A tracked carrier has two payload rails on its deck, and under each a lengthwise member inside the closed hull takes the rail's screws and passes their load to two 30 mm square steel posts. Measured backward from the front post's centre, the rear post stands at 446 mm, the rail's two M8 screws come from above at 51 and 561 mm, and 30 mm square crossbars meet the member's inner side at 0 and 356 mm; the deck sheet's underside lies 30 mm above the posts' tops. Half of the 300 kg payload may rest on the rear screw alone, doubled by bumps to 3 kN, nobody can hold a nut from below, and 300 are needed a year.

The height between posts and deck is 30 mm, so a 30 × 30 × 2 mm hollow section of S235 fills it and welds flush to posts and crossbars.

The rear screw decides the wall. It lies 100 mm behind the rear post's face, so 3 kN bend the tube by 300 N m. With a section modulus of about 1.8 cm³ that is 167 MPa, under the 235 MPa at which the steel yields.

The tube is 611 mm long. It starts flush with the front post and ends 35 mm behind the rear screw. As nobody reaches underneath, each screw gets a blind rivet nut in an 11 mm hole through the top wall only. These holes are drilled from a template after the frame is welded, since welding would shift them against the rail. Sawing and drilling shape the piece, and it is coated with the hull.

The model, in CadQuery:

```python
"""Deck bearer, drawn along z: z = 0 is its front end, 15 mm ahead of the front post's centre, z runs backward, and its top looks to -y.
RAIL_Y, CROSS_Y and BEARER_Y are places along the carrier, where the front post's centre is at -256."""

import cadquery as cq

RIVET_NUTS = {4: (6, 11), 5: (7, 12), 6: (9, 14), 8: (11, 16)}  # hole and length
RAIL_Y = (-260, 360)
RAIL_END = 55
RAIL_SCREW_Y = (RAIL_Y[0] + RAIL_END, RAIL_Y[1] - RAIL_END)
CROSS_Y = (-256, 190)
POST, POST_WALL = 30, 2
BEARER_Y = (CROSS_Y[0] - POST / 2, 340)


def pierce(body, plane, thickness, diameter, places):
    """Round holes through a sheet whose outer face is the plane."""
    holes = (
        cq.Workplane(plane)
        .pushPoints(places)
        .circle(diameter / 2)
        .extrude(thickness + 0.5, both=True)
    )
    return body.cut(holes)


def box_tube(width, height, wall, length):
    """A length of hollow section along z, with corners of 1.5 walls."""
    bore = (
        cq.Workplane("XY")
        .rect(width - 2 * wall, height - 2 * wall)
        .extrude(length)
        .edges("|Z")
        .fillet(0.5 * wall)
    )
    return (
        cq.Workplane("XY")
        .rect(width, height)
        .extrude(length)
        .edges("|Z")
        .fillet(1.5 * wall)
        .cut(bore)
    )


part = box_tube(POST, POST, POST_WALL, BEARER_Y[1] - BEARER_Y[0])
top = cq.Plane.named("XZ", origin=(0, -POST / 2, 0))
result = pierce(part, top, POST_WALL, RIVET_NUTS[8][0], [(0, y - BEARER_Y[0]) for y in RAIL_SCREW_Y])
```
